- Keeps an electronics pod's aluminium mounting plate 14 mm off a vehicle's side plate. Three are used for each of two pods, 72 a year.
- An M6 screw passes through it from the side plate and threads into the mounting plate.
- The side plate is soft plastic. Each hole is lined with a steel sleeve, 8 mm outside, flush with the surface. The screw's clamping force must go through that sleeve, not the plastic.
- The nearest obstacle is an 8.5 mm screw head, 13.5 mm from centre to centre.
- Immersed in sea water, beside an anodised aluminium plate that carries a zinc anode. Screw and sleeve are stainless steel.

The gap sets the length at 14 mm, and the M6 screw a 6.6 mm bore. What remains open is the outside and the metal.

At 12 mm diameter the end covers the 8 mm sleeve all round. It can't sink into the lined hole, and the screw's force passes from metal to metal. The outer ring rests lightly on the plastic and steadies the spacer. Metal meets metal only from the deburred bore, 6.8 mm, to the sleeve's 8 mm, which is 14 mm². The usual 7 N m for a stainless M6 screw gives 7 / (0.2 × 0.006) = 5800 N, or about 420 MPa there, and the aluminium yields from 240 MPa. So the screw is tightened to 3 N m: 2500 N and about 180 MPa. The neighbouring screw head stays 13.5 − 6 − 4.25 = 3.2 mm clear, enough for assembly without aligning anything.

Aluminium 6061-T6 matches the mounting plate, so there is no galvanic pair between them, and both are black anodised. The stainless screw and sleeve do form a pair with the spacer wherever its anodising is worn through. The plate's zinc anode guards against that, as long as a meter shows contact between anode and screw. The wall is 2.7 mm.

Each piece is turned from bar, drilled and parted off. The outer edges have 0.4 mm chamfers. The bore's edges are drawn sharp, and a burr there would stand on the sleeve and hold the faces apart, so both are deburred by hand, by 0.1 mm at most. Both ends are alike, and it can't be fitted the wrong way round.

The part in build123d (millimetres):

```python
"""Pod spacer."""

from functools import cache
from math import dist
from build123d import *

POD_GAP = 14
POD_SPACER = [(3.3, 0), (6, 0, 0.4), (6, POD_GAP, 0.4), (3.3, POD_GAP)]


def chamfered(section):
    """A turned section with its chamfers as corners of their own."""
    points = []
    for before, here, after in zip([section[-1], *section], section, [*section[1:], section[0]]):
        for other in (before, after) if len(here) > 2 else (here,):
            share = here[2] / dist(here[:2], other[:2]) if len(here) > 2 else 0
            points.append((here[0] + (other[0] - here[0]) * share, here[1] + (other[1] - here[1]) * share))
    return points


def outline(corners):
    """A face from corners, each rounded by its own radius."""
    if sum(a[0] * b[1] - b[0] * a[1] for a, b in zip(corners, [*corners[1:], corners[0]])) < 0:
        corners = corners[::-1]
    with BuildSketch(mode=Mode.PRIVATE) as sketch:
        with BuildLine():
            Polyline(*[c[:2] for c in corners], close=True)
        make_face()
        for x, y, radius in (c for c in corners if len(c) > 2):
            fillet(sketch.vertices().sort_by_distance((x, y, 0))[0], radius)
    return sketch.sketch


def turn(section, mode=Mode.ADD):
    revolve(Plane.XZ * outline(chamfered(section)), Axis.Z, mode=mode)


@cache
def make_pod_spacer():
    with BuildPart() as spacer:
        turn(POD_SPACER)
    return spacer.part


result = make_pod_spacer()
```
